Long work on a small lathe turns on a fixed 60 degree point, held in the tailstock spindle and pressed into the work's centre hole with up to 1 kN. The spindle's Morse 0 socket measures 9.045 mm at its mouth, tapers 1 in 19.212 and opens into a 6.9 mm bore, 52 mm deep in all; a cross slot ends 64 mm behind the mouth, and a drift in it must be able to push the point out. The turning tool needs at least 15 mm of free length in front of the 16 mm spindle nose. The point runs with grease, among swarf, and 500 are needed a year.

The work rubs on a point that stands still, so hardness comes first: tool steel O1, turned with stock, hardened to about 60 HRC, then ground on shank and point.

The shank is 9.055 mm at the gauge line, 0.01 mm over the socket. At 1 in 19.2 it therefore seats about 0.2 mm proud and wedges on the taper. The taper is 41 mm long, as far as the socket's own taper reaches. Behind it a 6.4 mm tail runs free in the 6.9 mm bore and ends 50 mm back, which leaves 14 mm of the slot for the drift.

In front, the centre stands out 20 mm: 12.7 mm of plain cylinder, then the 60 degree cone. The tip is a 0.6 mm flat, since a sharp one would chip and carries nothing in a centre hole.

The model, in CadQuery:

```python
"""Centre."""

import cadquery as cq
from math import radians, tan

SMALL_CHAMFER = 0.5
GAUGE_D = 9.045
TAPER = 1 / 19.212
CENTRE_D, SHANK_L, TAIL_D, TAIL_L = GAUGE_D + 0.01, 50, 6.4, 9  # Morse taper 0 shank, wedged home
CENTRE_L, CENTRE_TIP, POINT_ANGLE = 20, 0.6, 60
POINT_L = (CENTRE_D - CENTRE_TIP) / 2 / tan(radians(POINT_ANGLE / 2))

radius, taper = CENTRE_D / 2, SHANK_L - TAIL_L
centre = (
    cq.Workplane("XZ")
    .polyline([(0, -taper), (radius - taper * TAPER / 2, -taper), (radius, 0),
               (radius, CENTRE_L - POINT_L), (CENTRE_TIP / 2, CENTRE_L), (0, CENTRE_L)])
    .close()
    .revolve(360, (0, 0, 0), (0, 1, 0))
    .union(cq.Workplane("XY").circle(TAIL_D / 2).extrude(-SHANK_L))
    .faces("<Z").edges().chamfer(SMALL_CHAMFER)
)

result = centre
```
